- Sets the distance between an alternator's rear bearing and the belt wheel on its shaft end, and passes the nut's clamping force between them.
- Datum: the bearing's rear face.
- The bearing is a 6201. Its inner ring is 12 mm in the bore and 18.4 mm across its shoulder; a seal starts just outside that.
- The wheel's front face must stand at 28 mm. It is flat out to about 11.9 mm radius.
- The shaft is 12.01 mm across at first and 11.96 mm from 2 mm on. An M10 × 1.25 nut behind the wheel clamps the stack.
- The housing round it has a 26 mm opening and does not turn. Speed reaches 7,920 rpm.
- The belt's pull goes into the shaft, not through this part.
- Dusty air; 30,000 a year; the alternator should be light.

This part only has to be the right length, with square ends, and stand the nut's squeeze. A plain ring turned from aluminium tube does that.

- **Length 28 mm** puts the wheel in its belt plane.
- **Outside 18 mm.** It covers nearly all of the inner ring's 18.4 mm shoulder but cannot rub on the seal, and it turns 4 mm clear of the housing's opening.
- **Bore 12.1 mm** slides over the 12.01 mm bearing seat.
- **Strength.** The section is π / 4 × (18² − 12.1²) = 140 mm², against 61 mm² in the M10 thread. The spacer therefore sees less than half of the thread's stress, and aluminium is enough.
- **Mass.** It weighs 140 × 28 × 0.0027 = 11 g; steel would weigh 31 g.

CAD program (CadQuery, mm):

```python
"""Rear spacer."""

import cadquery as cq

REAR_BEARING = (12, 32, 10)
REAR_BEARING_AT = 87.5
REAR_SPACER_AT = REAR_BEARING_AT + REAR_BEARING[2]
REAR_SPACER_D = 18
WHEEL_AT = 127
WHEEL_T = 1.5
bore = REAR_BEARING[0] + 0.1
outside = REAR_SPACER_D
length = WHEEL_AT - WHEEL_T - REAR_SPACER_AT

result = cq.Workplane("XY").circle(outside / 2).circle(bore / 2).extrude(length)
```
